- Needed: 100,000 a year, one for each toy quadcopter. It closes the battery bay at the tail and opens by fingernail.
- Datum: middle of the craft; y toward the tail, z up from the ground.
- Opening: 23.8 mm wide at z 19.5, drawing in about 0.4 mm a side toward its floor at z 9.5, lower corners rounded.
- Hinge: Ø2.2 bores along x through both 1 mm side walls, at y 34.3, z 19.5. They are split at z 19.5, so the door is laid in before the body closes. It swings up 100°.
- Inner stops: two ribs at x ±6.4 end at y 33.6.
- Latch: a sprung barb, 9 mm wide, stands behind the lower edge at y 35.25, up to z 10.45.
- With the door open, two 1.2 mm leads pass between the battery's top, z 17, and the hinge.
- The tail ends at y 36.2 at z 14.
- Holds an 11 g battery in a 0.75 m fall.

A small plate with its own hinge pins does this job in one piece, moulded in ABS. It is 1.4 mm thick and fills the opening with a 0.25 mm gap at the sides and below. The plate lies between the inner stops and the barb, which overlaps its lower edge by 0.7 mm.

The pins are 2 mm across and 2.2 mm long, and reach through the side walls. Between them the top edge is rounded to only 1.4 mm, the plate's own thickness. With the door open its underside is at z 18.8, which leaves 1.8 mm over the battery for the 1.2 mm leads.

A bar 8 mm wide and 1.5 mm high gives the fingernail its grip. It stands 1.2 mm out from the plate and ends level with the tail, so it doesn't catch. The mould parts through the pins' axis and needs no slides.

The part in build123d (millimetres):

```python
"""Battery door. Swings up on two pins, clear of the cell's way; the latch in the belly catches its lower edge."""

import functools
import math
from bisect import bisect
from itertools import accumulate
from build123d import *

WALL = 1.0
DRAFT = 2
SEAM = 19.5  # height of the joint between the frame above, and the lower shell and the feet below
HULL = [
    (-17, 15.6, 8.5, 32.0, 3.1, 3.6),
    (-9, 14.9, 8.5, 32.4, 3.2, 5),
    (2, 13.2, 8.5, 32.4, 3.4, 6),
    (17, 14.5, 8.5, 31.9, 3.5, 6),
    (30, 12.9, 8.5, 30.5, 3.8, 6),
    (40, 12.9, 8.5, 29.0, 3.8, 6),
]
NOSE_TIP, NOSE_SECTION_FULLNESS = -36.3, (2.8, 2.3)
NOSE_FULLNESS = (3.3, 4.5, 2.6)  # of its sides, its underside and its top
HINGE_Y = 34.3
HINGE_PIN_D = 2
HINGE_PIN_LENGTH = 2.2
DOOR_T = 1.4
DOOR_GAP = 0.25
GRIP_Z, GRIP_WIDTH, GRIP_OUT = 14, 8, 1.9


def tan(degrees):
    return math.tan(math.radians(degrees))


def even(rows, count):
    """Rows at even steps, on curves that pass through the given ones and never overshoot them."""
    steps = [math.hypot(b[0] - a[0], max(abs(v - u) for u, v in zip(a[1:4], b[1:4]))) for a, b in zip(rows, rows[1:])]
    rates = [[(v - u) / h for u, v in zip(a, b)] for a, b, h in zip(rows, rows[1:], steps)]
    slopes = [rates[0], *([2 * p * q / (p + q) if p * q > 0 else 0 for p, q in zip(a, b)] for a, b in zip(rates, rates[1:])), rates[-1]]
    out = []
    for i in range(count):
        s, k = i * sum(steps) / (count - 1), 0
        while k < len(steps) - 1 and s > steps[k]:
            s, k = s - steps[k], k + 1
        t, h = s / steps[k], steps[k]
        out.append([(1 + 2 * t) * (1 - t) ** 2 * a + t * (1 - t) ** 2 * h * p + t * t * (3 - 2 * t) * b + t * t * (t - 1) * h * q for a, b, p, q in zip(rows[k], rows[k + 1], slopes[k], slopes[k + 1])])
    return out


def hull_arch(y, half, rise, fullness, base):
    """Half of a hull section: an arch from +x to -x that leans in from its base by the draft."""
    lean = tan(DRAFT) * abs(rise)
    turns = [k * math.pi / 400 for k in range(401)]
    heights = [math.sin(t) ** (2 / fullness) if 0 < k < 400 else 0 for k, t in enumerate(turns)]
    fine = [Vector((half - lean * h) * math.copysign(abs(math.cos(t)) ** (2 / fullness), math.cos(t)), y, base + rise * h) for t, h in zip(turns, heights)]
    run = [0, *accumulate((b - a).length for a, b in zip(fine, fine[1:]))]
    spots = [(bisect(run, s := run[-1] * k / 16) - 1, s) for k in range(1, 16)]
    points = [fine[0], *(fine[i] + (fine[i + 1] - fine[i]) * ((s - run[i]) / (run[i + 1] - run[i])) for i, s in spots), fine[-1]]
    ways = [Vector(-lean, 0, way * rise).normalized() * (run[-1] / 16) for way in (1, -1)]
    return Edge.make_spline(points, ways, parameters=list(range(17)), scale=False)


@functools.cache
def hull(inset=0.0, side=0, past=0.0):
    """The body, inset from its outer face. side 1 or -1: only what lies above or below the seam, and past it by so much."""
    rows = [(y, half - inset, bottom + inset, top - inset, *fullness) for y, half, bottom, top, *fullness in HULL]
    y, half, bottom, top, *fullness = rows[0]
    depth = y - NOSE_TIP - inset
    dome = []
    for t in (0.997, 0.985, 0.96, 0.92, 0.86, 0.78, 0.68, 0.55, 0.4, 0.2):
        wide, deep, high = [(1 - t**n) ** (1 / n) for n in NOSE_FULLNESS]
        section = [a + (b - a) * min(t / 0.68, 1) for a, b in zip(fullness, NOSE_SECTION_FULLNESS)]
        dome.append((y - depth * t, half * wide, SEAM + (bottom - SEAM) * deep, SEAM + (top - SEAM) * high, *section))
    sections = []
    for y, half, bottom, top, upper, lower in even(dome + rows, 34):
        base = SEAM - side * past
        arches = {1: hull_arch(y, half, top - base, upper, base), -1: hull_arch(y, half, bottom - base, lower, base)}
        sections.append(Wire([arches[side], Edge.make_line((-half, y, base), (half, y, base))] if side else list(arches.values())))
    return Solid.make_loft(sections)


def both_sides(x, y):
    return [(x, y), (-x, y)]


with BuildPart() as door:
    add(hull(WALL + DOOR_GAP, -1))
    with Locations((0, HINGE_Y, SEAM)):
        Box(40, DOOR_T, 30, mode=Mode.INTERSECT)
        # Between the pins the top edge is no thicker than the door, so that the supply leads pass over the cell
        pin_x = HULL[-1][1] - 0.1 - HINGE_PIN_LENGTH / 2
        Cylinder(DOOR_T / 2, 2 * pin_x, rotation=(0, 90, 0))
        with Locations(*both_sides(pin_x, 0)):
            Cylinder(HINGE_PIN_D / 2, HINGE_PIN_LENGTH, rotation=(0, 90, 0))
    # Grip for a fingernail
    with BuildSketch(Plane.XZ.offset(-HINGE_Y)):
        with Locations((0, GRIP_Z)):
            SlotOverall(GRIP_WIDTH, 1.5)
    extrude(amount=-GRIP_OUT, taper=3)

result = door.part
```
